The pen of a haptic arm turns on this shaft, which also leads a 0.8 mm cable into it. Measured from the back of the rear bearing, 6 × 10 × 3 bearings lie at 0 to 3 and 11 to 14 mm, and a gear wheel with a 6.04 mm bore at 3 to 10.5 mm, with an M2 set screw at 8.8 mm. The housing ends at 15 mm. The pen's core starts at 15.5 mm; it has a 5.05 mm socket, 10 mm deep, with M2 set screws at 18.5 and 22.5 mm, in line with the wheel's. The drive twists the shaft with up to 0.115 Nm both ways. With the wrist on its stop, the hand may push with 7.9 N at 66 mm. The yearly need is 60.

The cable must not wind round the pen, so it runs through the middle, in a 2.2 mm bore that also has room for a thin liner. Both ends of the bore are chamfered.

The hand's push bends the shaft most where the pen starts: 7.9·(66 − 15.5) = 400 Nmm. On a 5 mm section with that bore this gives 400/11.8 = 34 MPa, which 42CrMo4 carries easily. It is turned with journal and nose in one chucking, so that the pen runs true.

The journal is 5.99 mm and slides into bearings and wheel. At 15.5 mm it steps to a 5 mm nose, and the pen's core stops on the shoulder, 0.5 mm clear of the housing. The nose is 9.5 mm long and ends just short of the socket's floor.

Set screws would raise burrs on a round shaft, so it has two flats, each 0.4 mm deep: one for the wheel and a longer one for the pen's two screws.

The part in FreeCAD (millimetres):

```python
"""Pen shaft. z runs toward the pen, and the back of the rear bearing is at z = 1."""

import FreeCAD as App
import Part
from FreeCAD import Vector

LEAD = 0.3
JOURNAL = 0.01
FLAT = 0.4
GEAR_PLATE_T = 4
WHEEL_SCREW_Z = 5.8
WRIST_SHAFT = 6
SHAFT_NOSE = 5
PEN_START = 16.5
PEN_SHAFT_END = 26
PEN_SCREWS = (19.5, 23.5)
PEN_WAY = 2.2


def half_section(*corners):
    """The section of a turned piece about z. Corners are (diameter, z) or (diameter, z, chamfer)."""
    spots, points = [Vector(c[0] / 2, 0, c[1]) for c in corners], []
    for k, (corner, spot) in enumerate(zip(corners, spots)):
        sides = (spots[k - 1], spots[(k + 1) % len(spots)])
        points += [spot + (side - spot).normalize() * corner[2] for side in sides] if len(corner) > 2 else [spot]
    return Part.Face(Part.makePolygon(points + points[:1]))


def flat_on(shape, d, z0, z1, angle=270, depth=FLAT):
    """A flat for a set screw, on the side of a shaft that looks toward the angle."""
    box = Part.makeBox(d, d, z1 - z0, Vector(d / 2 - depth, -d / 2, z0))
    box.rotate(Vector(0, 0, 0), Vector(0, 0, 1), angle)
    return shape.cut(box)


def wheel_flat(shape):
    return flat_on(shape, WRIST_SHAFT, GEAR_PLATE_T + WHEEL_SCREW_Z - 1.7, GEAR_PLATE_T + WHEEL_SCREW_Z + 1.7)


shaft = half_section(
    (PEN_WAY, 1, 0.5), (WRIST_SHAFT - JOURNAL, 1, LEAD), (WRIST_SHAFT - JOURNAL, PEN_START, 0.15), (SHAFT_NOSE, PEN_START),
    (SHAFT_NOSE, PEN_SHAFT_END, LEAD), (PEN_WAY, PEN_SHAFT_END, LEAD)).revolve(Vector(0, 0, 0), Vector(0, 0, 1), 360)
shaft = wheel_flat(shaft)
shaft = flat_on(shaft, SHAFT_NOSE, PEN_SCREWS[0] - 1.1, PEN_SCREWS[1] + 1.1)

result = shaft
Part.show(result)
```
